- Job: the heavy foot (ISO 13225) of a 300 mm height gauge. It slides on a surface plate and holds the measuring beam square for life.
- Datum: plate at z 0, beam centre at x 0, y 0; the scriber is toward −x.
- Beam: 22 mm (x) by 6 mm (y), lower end at z 4. Its ground back, at y 3, is the reference.
- Holes through the beam, as (x, z): M4 threads at (−4, 9) and (6, 19), for M4 × 20 cap screws from +y; 4 mm dowels, 20 long, at (−4, 19) and (6, 9).
- Room: the moving head needs everything ahead of x −22.5 and above z 35.
- Load: 10 N at the scriber's point, x −103, up to z 300, with a hand on the foot.
- The other pieces weigh 0.8 kg; the gauge may weigh 2.5 kg.
- Oil and chips; 3,000 a year.

The foot needs weight behind the beam and a sole that cannot rock. Cast iron gives both, and sand casting suits a solid block at this volume, with 1° of draft on the sides. At 120 × 50 × 32 mm it weighs about 1.2 kg, and most of its length lies behind the beam, against the scriber's overhang.

A relief 28 mm wide and 3 mm deep leaves two rails of 11 mm, ground and lapped as one plane. Each has three shallow dimples.

The through mortise has 0.08 mm of clearance; across the beam's thickness it all lies on the side away from the ground back. Screw seats at y 17.5 let the M4 × 20 screws reach 5.5 mm into the beam and pull it onto that wall. The dowel holes are stepped: 5 mm for entry, then a press fit that grips on both sides of the beam. The nose stops at x −21, clear of the head.

CAD program (CadQuery, mm):

```python
"""Base."""

import cadquery as cq

M2 = 2
M2_5 = 2.5
M4 = 4
CLEARANCE = {M2: 2.4, M2_5: 2.9, M4: 4.5}  # ISO 273 medium
PLAY = 0.08
BASE_NOSE, BASE_TAIL, BASE_W, BASE_TOP = -21, 99, 50, 32
NOSE_L, NOSE_CUT = 13, 5
SHOULDER, TOP_W, TAIL_BEVEL = 24, 41, 8
DRAFT, BASE_R = 1, 0.8  # the sides lean in to leave the sand
RAIL_W, RAIL_H, RAIL_R = 11, 3, 0.5  # root radius
DIMPLE_D, DIMPLE_DEPTH, DIMPLE_PITCH = 8, 1, 40
RAIL_Y = (BASE_W - RAIL_W) / 2
DIMPLES = [(DIMPLE_PITCH * i, side * RAIL_Y) for side in (-1, 1) for i in range(3)]
FOOT_X, FOOT_Z = (-4, 6), (9, 19)
BEAM_SCREWS, DOWELS = list(zip(FOOT_Z, FOOT_X)), list(zip(FOOT_Z[::-1], FOOT_X))
BEAM_SCREW_SEAT, BEAM_SCREW_BORE = 17.5, 8
DOWEL_D, DOWEL_L, DOWEL_TIP = 4, 20, -9  # ISO 2338
DOWEL_HOLE, DOWEL_BORE, DOWEL_FLOOR = DOWEL_D - 0.01, 5, DOWEL_TIP - 2
BEAM_W = 22
BEAM_T = 6


def base_plan():
    half = [(BASE_NOSE, NOSE_CUT - BASE_W / 2), (BASE_NOSE + NOSE_L, -BASE_W / 2), (BASE_TAIL, -BASE_W / 2)]
    return half + [(x, -y) for x, y in reversed(half)]


def base_casting():
    shoulder = (
        cq.Workplane("YZ")
        .polyline([(BASE_W / 2, SHOULDER), (BASE_W / 2, BASE_TOP), (TOP_W / 2, BASE_TOP)])
        .close()
        .extrude(BASE_TAIL, both=True)
    )
    tail = (
        cq.Workplane("XZ")
        .polyline([(BASE_TAIL, SHOULDER), (BASE_TAIL, BASE_TOP), (BASE_TAIL - TAIL_BEVEL, BASE_TOP)])
        .close()
        .extrude(BASE_W, both=True)
    )
    return (
        cq.Workplane("XY")
        .polyline(base_plan())
        .close()
        .extrude(BASE_TOP, taper=DRAFT)
        .cut(shoulder)
        .cut(shoulder.mirror("XZ"))
        .cut(tail)
        .edges("not <Z")
        .fillet(BASE_R)
    )


back = BASE_W / 2
channel = cq.Workplane("XY").box(2 * BASE_TAIL, BASE_W - 2 * RAIL_W, 2 * RAIL_H).edges("|X").fillet(RAIL_R)
dimples = cq.Workplane("XY").pushPoints(DIMPLES).circle(DIMPLE_D / 2).extrude(DIMPLE_DEPTH)
# mortise for the beam's foot
mortise = (
    cq.Workplane("XY")
    .center(0, -PLAY / 2)
    .rect(BEAM_W + PLAY, BEAM_T + PLAY)
    .extrude(BASE_TOP)
)

result = (
    base_casting()
    .cut(channel)
    .cut(dimples)
    .cut(mortise)
    .copyWorkplane(cq.Workplane("ZX", origin=(0, back, 0)))
    .pushPoints(BEAM_SCREWS)
    .cboreHole(CLEARANCE[M4], BEAM_SCREW_BORE, back - BEAM_SCREW_SEAT, back)
    .copyWorkplane(cq.Workplane("ZX", origin=(0, back, 0)))
    .pushPoints(DOWELS)
    .cboreHole(DOWEL_HOLE, DOWEL_BORE, back - DOWEL_TIP - DOWEL_L, back - DOWEL_FLOOR)
)
```
